The front electronics box of a rover projects beyond its main fixing. Two small supports, one on each front frame post, carry its underside.

- The post is a 40 mm square steel tube. Its front and outer side faces are free, and each has an M4 rivet nut on its centreline, both at one height.
- The box's flat underside is 58 mm above those nuts. It covers the post from the front face rearward and extends past the post's outer side.
- A rail on top of the post ends 55 mm above the nuts and is flush with both faces. Its upright corner between them is sharp.
- Each support carries half of the 5 kg box, plus 300 N when someone leans on it.
- It must come off with hand tools, and serve on either side of the vehicle; 20 a year.

Two free faces at a right angle suggest a piece that wraps the post's corner. Extruded 40 × 40 × 3 mm aluminium angle with a square inner corner fits them, so the part only needs sawing to length and drilling. Rolled steel angle doesn't fit: the fillet of about 6 mm in its inner corner meets the rail's sharp corner and holds both legs 6 × (1 − 0.707) ≈ 1.8 mm off the faces. The holes, with 0.25 mm of play round the screws, would then miss the nuts. Aluminium is strong enough, as the load presses on the leg's end with only 325 N / (37 × 3 mm²) ≈ 3 MPa.

It is 72 mm long. The holes are 14 mm above its lower end, and the remaining 58 mm reaches the box. Its top therefore stands 3 mm above the rail, and the box rests on the angle. The leg on the post's outer side lies under the box and bears the load on its end.

Each leg has one 4.5 mm hole, 23 mm from the outer corner: half the post's width plus the 3 mm wall. The two M4 screws share about 325 N, and because they stand at a right angle the support can't swing round either one. Both legs are alike, so the same part fits left and right.

CAD program (CadQuery, mm):

```python
"""Nose rest."""

import cadquery as cq

CLEAR = {3: 3.4, 4: 4.5, 5: 5.5, 6: 6.6, 8: 9, 10: 11, 12: 12.5, 16: 17}
RAIL_W = 40
NOSE_H = 144
NOSE_Z = 485
NOSE_REST, NOSE_REST_L, NOSE_REST_Z = (40, 3), 72, 355


NOSE_REST_FOOT = NOSE_Z - NOSE_H / 2 - NOSE_REST_L
NOSE_REST_HOLE = (RAIL_W / 2 + NOSE_REST[1], NOSE_REST_Z - NOSE_REST_FOOT)


def make_nose_rest():
    """An angle round the corner of a front frame post; the electronics box lies on its top.

    The origin is the outer corner at the lower end. NOSE_Z, the box's middle, and NOSE_REST_Z, the nuts, are heights above the ground.
    """
    size, wall = NOSE_REST
    part = (
        cq.Workplane("XY")
        .polyline([(0, 0), (size, 0), (size, wall), (wall, wall), (wall, size), (0, size)])
        .close()
        .extrude(NOSE_REST_L)
    )
    for side in ("XZ", "YZ"):
        part = part.cut(
            cq.Workplane(side)
            .pushPoints([NOSE_REST_HOLE])
            .circle(CLEAR[4] / 2)
            .extrude(2 * wall, both=True)
        )
    return part


result = make_nose_rest()
```
